At a robot's elbow, a gear carries one side of the swinging housing. This part carries the other side, and lets the harness through on the joint's axis.

Datum: the seat on the fixed prong; depths run inward. The prong is 11 mm thick, with a 54 mm bore and four M4 threads on a 66 mm circle at 45°. The housing's face is 12.5 mm deep. Behind it are a lip seal, 40 × 52 × 5, from 13 to 18 mm, and a ball bearing, 40 × 52 × 7, from 18 to 25 mm.

The harness is about 16 mm across. Plugs of 13 × 14 mm must pass beside it, one at a time.

Side load on the bearing: at most 2.1 kN. The joint swings 260° in all, at up to 250°/s. The outside is hosed down, so the prong's bore must be tight too. We build 300 a year.

Seal and bearing run on one 40 mm journal, which must be hard, smooth and rustproof. Stainless steel 420 can be all three: it is turned from bar and drilled, then the journal is hardened and ground. It is 0.01 mm over size for a light press in the bearing.

The bore is 32 mm, so a plug passes beside the harness. That leaves a 4 mm wall. The load acts about 11 mm beyond the pilot: 2,100 N × 11 mm / 3,700 mm³ = 6 MPa, so strength doesn't set the wall.

The pilot is 53.9 mm, an easy fit in the prong, with a groove for an O-ring of 1 mm cord. It ends 10.5 mm deep, short of the moving housing. The flange is 76 mm across and 4 mm thick, with four 4.5 mm holes. Both mouths of the bore are chamfered, 2 mm outside and 1 mm inside, to spare the leads.

The part in CadQuery (millimetres):

```python
"""J3 stub."""

import cadquery as cq

O_SEAT, O_WIDTH = 0.75, 1.5  # groove for a cord of 1: squeezed 25%, filled 70%
WIDE_SLIP = 0.1
JOURNAL = 0.01
CLEAR = {2: 2.4, 2.5: 2.9, 3: 3.4, 4: 4.5, 5: 5.5, 6: 6.6}  # ISO 273 medium
# the hollow journal in the fixed prong
BEARING_D, BEARING_W = 40, 7  # 6808
BORE, PILOT = 32, 54
FLANGE_D, FLANGE = 76, 4
PCD, SCREW = 66, 4
SEAL_W = 5  # the lip seal's width; it has a dust lip, and runs on hardened stainless steel
PRONG_IN = 47
ARM_FLOOR = 58
ELBOW_HALF = 45.5
PILOT_RING = -2.25

# z = 0 on its seat on the prong, +z outward, so depths are negative; the journal reaches in through seal and bearing.
bearing_floor = ELBOW_HALF - 0.5 - SEAL_W - BEARING_W
tip = bearing_floor - ARM_FLOOR
step = PRONG_IN - ARM_FLOOR + 0.5

# Radii of the turned section
journal = (BEARING_D + JOURNAL) / 2
pilot = (PILOT - WIDE_SLIP) / 2
root = PILOT / 2 - O_SEAT
flange = FLANGE_D / 2
bore = BORE / 2

# For an O-ring, round the pilot
low, high = PILOT_RING - O_WIDTH / 2, PILOT_RING + O_WIDTH / 2

section = [
    (bore + 1, tip),
    (journal - 0.6, tip),
    (journal, tip + 0.6),
    (journal, step - 0.5),
    (journal + 0.5, step),
    (pilot - 0.5, step),
    (pilot, step + 0.5),
    (pilot, low),
    (root, low),
    (root, high),
    (pilot, high),
    (pilot, 0),
    (flange, 0),
    (flange, FLANGE - 0.4),
    (flange - 0.4, FLANGE),
    (bore + 2, FLANGE),
    (bore, FLANGE - 2),
    (bore, tip + 1),
]

result = (
    cq.Workplane("XZ")
    .polyline(section)
    .close()
    .revolve(360, (0, 0), (0, 1))
    # screw holes
    .faces(">Z")
    .workplane(origin=(0, 0, 0))
    .polarArray(PCD / 2, 45, 360, 4)
    .hole(CLEAR[SCREW], FLANGE + 1)
)
```
